A machine base has two parallel side tubes. This piece joins them near each end and carries some services. Sizes run from the point midway between the side tubes, at their mid-height.
- The side tubes' inner faces are 354 mm apart, and the tubes are 100 mm high. Stay within that height.
- Each levelling foot stands 27 mm outboard of its side tube's middle and carries up to 2.5 kN, which tries to roll the tube.
- On top: a cable tray held by one M5 screw 142 mm to the right, and an earth wire on an M5 screw 40 mm to the right.
- On the rear face: an air unit on two M5 screws at ±52 mm, 15 mm above mid-height.
- The same piece serves at both ends; only the rear one carries the air unit.
- It joins permanently to the steel side tubes, in a dry hall.
- 120 a year.

The piece has to stop the side tubes rolling and give small screws a hold. I saw it from 80 × 80 × 5 square tube in S235, 354 mm long, and weld it between the side tubes.

The foot load gives 2.5 kN × 27 mm = 68 N m. The section's modulus is about 33,000 mm³, so the stress is only 2 MPa. Strength therefore does not set the wall. The threads do: 5 mm gives an M5 screw about six turns, so no nuts are needed inside a closed tube.

At 80 mm high, the tube leaves 10 mm above and below for the welds on the 100 mm side tubes. The four M5 threads go through the wall, so they also let hot air out while the ends are welded shut. Drilling every piece for the air unit leaves two spare holes in the front one and saves a second part number.

The model, in CadQuery:

```python
"""Base cross tube."""

import cadquery as cq

SIDES = (-1, 1)
GAUGE = 252  # x of the side tubes' middles
BASE = (150, 100, 4, 8)
CROSS = (80, 80, 5, 10)
BASE_EARTH_X = 40
AIR_SCREWS = 52
TRAY_X = 142


def tube(size, half):
    w, h, wall, r = size
    outer = cq.Workplane("YZ").rect(w, h).extrude(half, both=True).edges("|X").fillet(r)
    inner = (
        cq.Workplane("YZ")
        .rect(w - 2 * wall, h - 2 * wall)
        .extrude(half, both=True)
        .edges("|X")
        .fillet(r - wall)
    )
    return outer.cut(inner)


CROSS_HALF = GAUGE - BASE[0] / 2

top_holes = (
    cq.Workplane("XY", origin=(0, 0, CROSS[1] / 2))
    .pushPoints([(x, 0) for x in (TRAY_X, BASE_EARTH_X)])
    .circle(5 / 2)
    .extrude(-CROSS[2])
)

# for the air unit
air_holes = (
    cq.Workplane("XZ", origin=(0, CROSS[0] / 2, 0))
    .pushPoints([(s * AIR_SCREWS, 15) for s in SIDES])
    .circle(5 / 2)
    .extrude(CROSS[2])
)

result = tube(CROSS, CROSS_HALF).cut(top_holes).cut(air_holes)
```
